- Closes a robot joint behind its circuit board and holds the bearing of a central cable tube.
- Axis is the origin; stations in mm rearward.
- Housing: rear face at 42, bore 50. Outline 55 round, with pads 66.5 across in X and 66 in Y.
- In that face: M2 threads at (±24.8, ±10.8), (3.8, 30) and (-3.8, -30); a 1.5 mm pin at (30.8, -4), standing out 2.
- A bracket sits on the cover at 44. Its M4 screws at (-3, 29.3) and (3, -29.3), and 4 mm pins at (±28.5, ±7.8), go through into the housing. Nothing may lift it; its middle is open, 50 mm across.
- Connectors at 53°, 127° and 240°, on board tabs up to 14 wide, reach radius 25.8 and station 41.7. They face out through windows in the housing's wall, open at its rear face: 14.6 wide at 53° and 127°, 13 at 240°.
- Bearing: 10 × 19 × 5, from 42.5 to 47.5. In front of it a 17.5 mm sleeve turns, up to 42.3.
- Indoors, light loads, 1,000 a year.

The bracket wants a flat seat at 44, so the rim is 2 mm thick. The M2 countersinks begin 0.2 mm down, which brings standard heads flush.

The bearing reaches 3.5 mm further back. A 23 mm hub holds it in a 19.03 mm seat, against a lip at 47.5. Around the hub the cover domes up to 45.3 inside the bracket's opening. This lets the inside be dished to 44, clear of the connectors, with 1.3 mm of wall left.

The spigot is 49.92 mm, loose in the housing by 0.08. The bearing on the tube centres the cover, and a tighter spigot would fight it. Cuts in the spigot clear the connectors.

Six 4.5 mm holes pass the bracket's screws and pins. A 1.7 mm hole over the pin lets the cover seat one way only.

It is 6061-T6, turned on a chucking stub at the hub. The outline is milled, the stub comes off last, and the cover is anodised.

CAD program (CadQuery, mm):

```python
"""Rear cover."""

import math
import cadquery as cq

M2 = 2
M4 = 4
CLEAR = {M2: 2.2, M4: 4.5}
LEAD_IN = -0.3
ROOT = 0.2
SLIP = 0.03  # play of the bearing's seat, for retaining compound
FLANGE_D = 70
BAND_D = 66
BODY_D, HOUSING_L = 55, 42
MOTOR_D = 50
PAD_ACROSS, PAD_W, PAD_FLARE, PAD_R = 66.5, 23.2, 10, 1.5
SPINE_W, SPINE_FLARE, SPINE_R = 12.4, 16, 2  # the two narrow pads
PAD_ROOT_R = 2.5
REAR_BOLTS, REAR_SOCKETS = [(-3, 29.3), (3, -29.3)], [(x, y) for x in (28.5, -28.5) for y in (7.8, -7.8)]
COVER_SCREWS = [(x, y) for x in (24.8, -24.8) for y in (10.8, -10.8)] + [(3.8, 30), (-3.8, -30)]
COVER_PIN = (30.8, -4)
COVER_PIN_CLEAR = 1.7
WINDOWS = [(127, 14.6), (53, 14.6), (240, 13)]  # angle and width of the sockets' windows
TUBE_END = 47.5
TUBE_BEARING = (10, 19, 5, 2.2, 14)  # 6800
COVER_END, COVER_SPIGOT_Z, DISH_D, DISH_R = 44, 40.4, 48, 2
COVER_SPIGOT_D = MOTOR_D - 0.08  # within that play, the cover centres on its bearing
COVER_BOSS_D, COVER_BOSS_Z, COVER_MOUTH_D = 21.5, 41.5, 5.1
DOME_D, DOME_END, COVER_HUB_D, COVER_HUB_END, COVER_LIP_D = 49, 45.3, 23, 48.5, 16.6
FLAT_HEAD_L = 1.2
FLAT_SINK_D = 4
FLAT_SINK_Z = COVER_END - FLAT_HEAD_L + (FLAT_SINK_D - M2) / 2  # the cone begins in a short bore, so that the heads end flush under a bracket


def half_section(*outline):
    """The half section of a round piece, from corners (diameter, z) or (diameter, z, corner)."""
    points = [(p[0] / 2, p[1]) for p in outline]
    sketch = cq.Sketch().polygon(points + points[:1])
    for d, z, corner in (p for p in outline if len(p) == 3):
        sketch.reset().vertices(cq.selectors.NearestToPointSelector((d / 2, z, 0)))
        if corner > 0:
            sketch.fillet(corner)
        else:
            sketch.chamfer(-corner)
    return sketch.reset()


def radial_bar(angle, start, length, width, z, height):
    """A bar that runs from the radius start outward."""
    return (
        cq.Workplane("XY")
        .box(length, width, height, centered=(False, True, False))
        .translate((start, 0, z))
        .rotate((0, 0, 0), (0, 0, 1), angle)
    )


def pad_outline(core_d, z, height):
    """A round core with the two wide pads."""
    top = PAD_ACROSS / 2
    foot = PAD_W / 2 + top * math.tan(math.radians(PAD_FLARE))
    plane = cq.Workplane("XY", origin=(0, 0, z))
    return (
        plane.polyline([(top, -PAD_W / 2), (top, PAD_W / 2), (0, foot), (-top, PAD_W / 2), (-top, -PAD_W / 2), (0, -foot)])
        .close()
        .extrude(height)
        .edges("|Z")
        .filter(lambda e: abs(e.Center().x) > 1)
        .fillet(PAD_R)
        .union(cq.Workplane("XY", origin=(0, 0, z)).circle(core_d / 2).extrude(height))
    )


def body_outline(z, height):
    """The outline that housing and cover share: the round body, two wide pads and two narrow ones."""
    top = BAND_D / 2
    foot = SPINE_W / 2 + top * math.tan(math.radians(SPINE_FLARE))
    apex = foot / math.tan(math.radians(SPINE_FLARE))
    return (
        cq.Workplane("XY", origin=(0, 0, z))
        .polyline([(foot, 0), (0, apex), (-foot, 0), (0, -apex)])
        .close()
        .extrude(height)
        .intersect(cq.Workplane("XY", origin=(0, 0, z)).circle(top).extrude(height))
        .edges("|Z")
        .filter(lambda e: abs(e.Center().y) > 1)
        .fillet(SPINE_R)
        .union(pad_outline(BODY_D, z, height))
        .edges("|Z")
        .filter(lambda e: abs(math.hypot(e.Center().x, e.Center().y) - BODY_D / 2) < 0.01)
        .fillet(PAD_ROOT_R)
    )


COVER_TURNED = [
    (TUBE_BEARING[1] + SLIP, COVER_BOSS_Z, LEAD_IN), (COVER_BOSS_D, COVER_BOSS_Z), (COVER_BOSS_D, COVER_END, DISH_R), (DISH_D, COVER_END, DISH_R),
    (DISH_D, COVER_SPIGOT_Z), (COVER_SPIGOT_D, COVER_SPIGOT_Z, LEAD_IN), (COVER_SPIGOT_D, HOUSING_L, ROOT), (FLANGE_D + 0.5, HOUSING_L),
    (FLANGE_D + 0.5, COVER_END), (DOME_D, COVER_END), (DOME_D - 2 * (DOME_END - COVER_END), DOME_END, 1), (COVER_HUB_D, DOME_END, 1),
    (COVER_HUB_D, COVER_HUB_END, LEAD_IN), (COVER_LIP_D, COVER_HUB_END, LEAD_IN), (COVER_LIP_D, TUBE_END), (TUBE_BEARING[1] + SLIP, TUBE_END, ROOT)]


def cover_outline(z, height):
    """The housing's outline, with a flat over each window."""
    outline = body_outline(z, height)
    for angle, width in WINDOWS:
        outline = outline.cut(radial_bar(angle, math.sqrt(BODY_D ** 2 - width ** 2) / 2, 2, width + 0.2, z, height))
    return outline


cover = (
    cq.Workplane("XZ")
    .placeSketch(half_section(*COVER_TURNED))
    .revolve(360, (0, 0, 0), (0, 1, 0))
    .intersect(cover_outline(COVER_SPIGOT_Z, COVER_HUB_END - COVER_SPIGOT_Z))
)
for angle, width in WINDOWS:
    cover = cover.cut(radial_bar(angle, COVER_BOSS_D, FLANGE_D / 2, width, COVER_SPIGOT_Z, HOUSING_L - COVER_SPIGOT_Z))
cover = cover.cut(
    cq.Workplane("XY", origin=(0, 0, HOUSING_L))
    .pushPoints([COVER_PIN])
    .circle(COVER_PIN_CLEAR / 2)
    .extrude(COVER_END - HOUSING_L)
)
# seen from below, y is reversed
cover = (
    cover.copyWorkplane(cq.Workplane(cq.Plane((0, 0, HOUSING_L), (1, 0, 0), (0, 0, -1))))
    .pushPoints([(x, -y) for x, y in REAR_BOLTS + REAR_SOCKETS])
    .cskHole(CLEAR[M4], COVER_MOUTH_D, 90)
)
cover = (
    cover.copyWorkplane(cq.Workplane("XY", origin=(0, 0, FLAT_SINK_Z)))
    .pushPoints(COVER_SCREWS)
    .cskHole(CLEAR[M2], FLAT_SINK_D, 90)
)
cover = cover.cut(
    cq.Workplane("XY", origin=(0, 0, FLAT_SINK_Z))
    .pushPoints(COVER_SCREWS)
    .circle(FLAT_SINK_D / 2)
    .extrude(COVER_HUB_END - FLAT_SINK_Z)
)

result = cover
```
